- Wires of a hollow robot joint run through this part, from the output flange back to the electronics. It also turns an encoder hub with the output.
- Datum: the joint's output face, z toward the electronics.
- Output flange: 18 mm bore up to z = 6, with a 20 mm recess from z = -2.5 to -1.5.
- Shaft seal for a 17 mm diameter, z = 8 to 11. It turns with the motor shaft.
- Motor shaft: turns round this part at up to 3,030 rpm, with a 19 mm bore from z = 11.3 to 86.
- Ball bearing, 17 mm bore, z = 86.5 to 90.5.
- Encoder hub: 17 mm bore, z = 90.5 to 109.15, with an M3 set screw at z = 103.65.
- Wires: two pairs, 3.2 mm together, with 4.8 mm spade contacts. They twist a turn either way.
- Load: only wires, seal and encoder. Grease at the seal.
- 1,500 a year.

The 19 mm shaft bore and the 17 mm bearing leave little choice outside, so the question is the wall. I take 1.5 mm, which gives a 14 mm bore for the wires and their contacts. Both ends of the bore are chamfered, because the wires twist there.

Stainless 303 turns easily, doesn't rust under the seal, and gives its lip a harder track than aluminium would. The lip runs at π x 17 mm x 3,030 / 60 = 2.7 m/s.

The tube is 111.65 mm long. A 1 mm collar stops it in the flange's recess, and the seat behind it has 0.02 mm a side for adhesive. From there to the bearing it is 0.004 mm a side over 17 mm, for a light press fit. Beyond the bearing it drops to 17 mm, so the hub slides on.

Between flange and bearing it keeps 1 mm from the spinning shaft. A flat 0.3 mm deep and 6 mm long takes the set screw, so that its mark can't jam the hub.

CAD program (build123d, mm):

```python
"""Large output tube."""

from math import cos, radians, sin
from build123d import *

class Large:
    """Base, shoulder and elbow."""

    name = "Large"
    radius, port_r, port_z, port_x = 58, 57.7, 68.85, 67
    rim_z, cap_z, cap_r, cap_x, cap_slope, cap_round = 105, 131.5, 54, 3, 6, 8
    rim_t, nose_z, ring_z, barrel_z, nose_r = 2.5, 6.6, 6.8, 11, 56.5  # the seam: flange rim, screw gap, slide ring, flat ring
    screw, screw_length, washer_d, washer_t = 4, 12, 9, 0.8
    seam_r, seam_places, twist, pilot_r, pilot_h = 50.5, 12, 11, 45, 2.5  # keyhole coupling
    boss_z, seal_t = 12, 5
    gear_r, gear_z0, gear_z1, gear_z2, spline_r, cup_r = 55, 6, 17.5, 38, 43, 31  # size 25 gear unit
    gear_screws, gear_screw_r, gear_screw_length, flange_screws, flange_screw_r = 12, 51, 30, 16, 38.5
    plate_t, plate_relief, cam_z0, cam_z1 = 3, 1, 8, 26
    stator_r, stator_bore_r, stack_z0, stack_z1, winding = 38, 25.5, 47, 71, 4
    trough_depth, rotor_collar_t = 4, 0.8  # the rear end winding lies in a trough round the bearing's seat
    bearing, tube_bearing = ("6805", 25, 37, 7), ("6703", 17, 23, 4)
    shaft_bore, shaft_end_d, rotor_seat_d, tube_bore = 19, 22, 28, 14
    deck_z, room_r, post_r, low_post, top_post, board_r = 82, 54.5, 47, 12, 8, 52
    channel_w, channel_z0, channel_z1, notch_floor, lead_slot_w, ribs = 20, 58, 110, 40.5, 16, (-20, 20)
    hub_r, hub_flange_r, hub_flange_t, hub_grip, star_r = 14, 18, 1.3, 6.5, 40
    spoke_r, spoke_tip = 18, 2  # where the star's spokes start, and how wide they end
    brake_newtons, hub_af, star_up = 140, 26, 3.3  # the star slips at 1.6 Nm, a little over the joint's peak torque
    groove_r, circlip_t, circlip_w, circlip_lug = 13.3, 1.5, 3.2, 4.7  # DIN 471
    disc_r, disc_lines, sight_d, bundle_d = 27.5, 3072, 12, 3.2
    pocket_w, pocket_arc, pocket_r, pocket_z, pocket_angles = 10, 7, 46.8, 69, (30, 60, *range(120, 360, 30))  # cast between the gear screws
    power_plug, bus_plug, motor_plug, brake_plug, encoder_plug = (37.5, 15), (32, 30), (0, 39), (40, 14), (31.5, -18)
    phase_wire, phase_lengths, tube_leads, port_leads, arch = ("AWG16", 12), (17, 103), (55, 65), (38, 58), 15
    rated, peak = 116, 150  # 12 and 15.5 A through the gear at 80%
    gear = "strain wave reducer size 25, 100:1, hat type with crossed roller bearing"
    motor = "frameless servo motor 76x24, 20 poles, 48 V 480 W, 0.12 Nm/A"
    grams = {"flexspline": 620, "circular spline": 520, "wave generator": 170, "stator": 430, "rotor": 240, "magnet ring": 5}


class Small:
    """The three wrist joints."""

    name = "Small"
    radius, port_r, port_z, port_x = 37.5, 37.2, 47.65, 47
    rim_z, cap_z, cap_r, cap_x, cap_slope, cap_round = 71.5, 103, 36, 0.5, 0, 11
    rim_t, nose_z, ring_z, barrel_z, nose_r = 2, 5, 5.3, 9.5, 36.2
    screw, screw_length, washer_d, washer_t = 3, 10, 7, 0.5
    seam_r, seam_places, twist, pilot_r, pilot_h = 31.5, 10, 14, 27, 2
    boss_z, seal_t = 9, 3
    gear_r, gear_z0, gear_z1, gear_z2, spline_r, cup_r = 35, 5, 11, 27, 25, 18  # size 14 gear unit
    gear_screws, gear_screw_r, gear_screw_length, flange_screws, flange_screw_r = 8, 32, 25, 8, 22
    plate_t, plate_relief, cam_z0, cam_z1 = 2, 0.6, 7, 20
    stator_r, stator_bore_r, stack_z0, stack_z1, winding = 25, 15, 34, 46, 3
    trough_depth, rotor_collar_t = 0, 2
    bearing, tube_bearing = ("6802", 15, 24, 5), ("6700", 10, 15, 4)
    shaft_bore, shaft_end_d, rotor_seat_d, tube_bore = 11, 14, 17, 8
    deck_z, room_r, post_r, low_post, top_post, board_r = 57, 34.5, 30, 10, 8, 34
    channel_w, channel_z0, channel_z1, notch_floor, lead_slot_w, ribs = 14, 40, 73, 25.5, 10, (-12, 12)
    hub_r, hub_flange_r, hub_flange_t, hub_grip, star_r = 9, 12, 0.9, 4.5, 26.5
    spoke_r, spoke_tip = 14, 3
    brake_newtons, hub_af, star_up = 40, 16.8, 3  # the star slips at 0.3 Nm
    groove_r, circlip_t, circlip_w, circlip_lug = 8.5, 1.2, 2.4, 3.9  # DIN 471
    disc_r, disc_lines, sight_d, bundle_d = 19, 2048, 9, 2.4
    pocket_w, pocket_arc, pocket_r, pocket_z, pocket_angles = 4.6, 20, 30.3, 45, (45, 180, 225, 270, 315)
    power_plug, bus_plug, motor_plug, brake_plug, encoder_plug = (25.5, 9.7), (23, 17.3), (0, 26.5), (26, 13), (22, -16.5)
    phase_wire, phase_lengths, tube_leads, port_leads, arch = ("AWG22", 1.9), (12, 85), (40, 50), (30, 45), 12
    rated, peak = 13.8, 28  # 1.9 and 4 A
    gear = "strain wave reducer size 14, 100:1, hat type with crossed roller bearing"
    motor = "frameless servo motor 50x12, 20 poles, 48 V 55 W, 0.09 Nm/A"
    grams = {"flexspline": 210, "circular spline": 150, "wave generator": 50, "stator": 110, "rotor": 35, "magnet ring": 2}


LEAD_IN = 0.3
SLIP = 0.02  # a side, off the shaft, in pilots and bonded seats
BEARING_FIT = 0.004  # a side: k5
RIM_SLOPE = 20
GASKET_GAP = 1.35
CAP_WALL = 2
GREASE_OUT = 2.5
GREASE_SLOPE = 18
TUBE_SEAL_T = 3
MID_POST = 15
BOARD_T = 1.6
COVER_T = 1.5
CLIP_Y = 2.3
CLUTCH_GAP = 0.5
LINER_T = 0.4
PRESSURE_PLATE_T = 0.5
STAR_T = 2
BRAKE_LAP = 1.5
PIN_HEAD_D = 9
HEAD = (14, 20, 8)
BRACKET, SHIM_T, DISC_T = (8, 20, 8), 0.2, 0.5
ENCODER_HUB_H = 7
ENCODER_SPIGOT_H = 2
TUBE_FLAT = 0.3
TUBE_FLAT_W = 6
for s in (Large, Small):
    s.shoulder_z = s.gear_z2 + s.plate_t
    s.front_z = s.gear_z2 + s.plate_t / 2  # front motor bearing
    s.winding_room_r, s.winding_room_z = s.stator_r - 1, s.stack_z1 + s.winding + 1
    s.rear_z = s.winding_room_z - s.trough_depth  # rear motor bearing
    s.shaft_z = s.cam_z0 + TUBE_SEAL_T + 0.3
    s.lead_x, s.lead_y, s.lead_z = s.stator_r - 5, s.lead_slot_w / 5, s.stack_z1 + s.winding  # the motor leads leave the winding's end
    s.lead_slot_z = min(s.lead_z, s.rear_z)
    s.channel_x = s.stator_r + 3.5
    s.notch_x = (s.channel_x + s.room_r) / 2  # where the wires pass the board
    s.plunger_r = s.star_r + BRAKE_LAP
    s.pin_r = s.star_r - BRAKE_LAP + PIN_HEAD_D / 2
    s.hub_z = s.rear_z + s.bearing[3] + 0.5
    s.star_z = s.deck_z + s.star_up
    s.pressure_z = s.star_z - LINER_T - PRESSURE_PLATE_T
    s.clutch_z = s.pressure_z - CLUTCH_GAP
    s.circlip_z = s.clutch_z - s.circlip_t
    s.hub_flange_z = s.star_z + STAR_T + LINER_T
    s.magnet_z = s.hub_flange_z + s.hub_flange_t
    s.shaft_top = s.hub_z + s.hub_grip
    s.steady_z = s.shaft_top + 0.5  # the output tube's bearing
    s.hub_top = s.steady_z + s.tube_bearing[3]
    s.board_z = s.deck_z + s.low_post
    s.board_top = s.board_z + BOARD_T
    s.cover_z = s.board_top + MID_POST
    s.seat_z = s.cover_z + COVER_T + s.top_post + CAP_WALL  # under the cap screws
    s.shim_z = s.board_top + BRACKET[2] + (HEAD[2] - DISC_T) / 2 - SHIM_T
    s.tube_r, s.tube_end = s.tube_bearing[1] / 2, s.shim_z + ENCODER_SPIGOT_H
    s.tube_seat_r = s.tube_r + 0.5  # bonded in the output flange
    s.head_screw_r = s.disc_r + 5
    s.seam_thread = s.screw_length - 1.5
    s.gear_thread = s.gear_z1 + s.gear_screw_length - s.shoulder_z + 1.1
    s.clip_x = s.room_r + 0.2
    s.clip = Pos(s.clip_x, CLIP_Y, s.port_z + s.pilot_r + 2) * Rot(0, -90, 0)  # at its screw, z out of the wall
    s.port = Pos(s.port_x, 0, s.port_z) * Rot(0, 90, 0)  # z out of the side port
    s.grease_duct = Pos(-s.pilot_r, 0) * Rot(0, -90 - GREASE_SLOPE, 0) * Pos(0, 0, 4)  # through the output flange to the wave generator
    s.duct_length = 9 + s.gear_z0 / sin(radians(GREASE_SLOPE))
    s.grease_depth = s.port_r - s.pilot_r - GREASE_OUT
    s.rim = Pos(0, 0, s.rim_z) * Rot(0, -RIM_SLOPE, 0)
    s.cap_rim_z = s.rim_z + GASKET_GAP / cos(radians(RIM_SLOPE))


def broken(points):
    """A turned outline of (r, z); a third number chamfers that corner by so much."""
    out = []
    for before, here, after in zip([points[-1], *points], points, [*points[1:], points[0]]):
        corner = Vector(here[:2])
        out += [tuple(corner + (Vector(p[:2]) - corner).normalized() * here[2])[:2] for p in (before, after)] if here[2:] else [here]
    return out


def turned(outline, mode=Mode.ADD):
    with BuildSketch(Plane.XZ) as half:
        Polygon(*broken(outline), align=None)
    revolve(half.sketch, Axis.Z, mode=mode)


def output_tube_outline(s):
    """Turns with the output, and carries the wires and the encoder disc."""
    bore, collar_z, seat, steady = s.tube_bore / 2, 1 - s.pilot_h, s.tube_seat_r - SLIP, s.tube_r + BEARING_FIT
    return [(bore, -s.pilot_h, LEAD_IN), (s.tube_seat_r + 0.8, -s.pilot_h), (s.tube_seat_r + 0.8, collar_z), (seat, collar_z), (seat, s.gear_z0), (steady, s.gear_z0 + 1),
            (steady, s.hub_top), (s.tube_r, s.hub_top + 1), (s.tube_r, s.tube_end, LEAD_IN), (bore, s.tube_end, LEAD_IN)]


s = Large

with BuildPart() as piece:
    turned(output_tube_outline(s))
    with Locations((s.tube_r, 0, s.shim_z - ENCODER_HUB_H / 2)):
        Box(2 * TUBE_FLAT, 2 * s.tube_r, TUBE_FLAT_W, mode=Mode.SUBTRACT)

result = piece.part
```
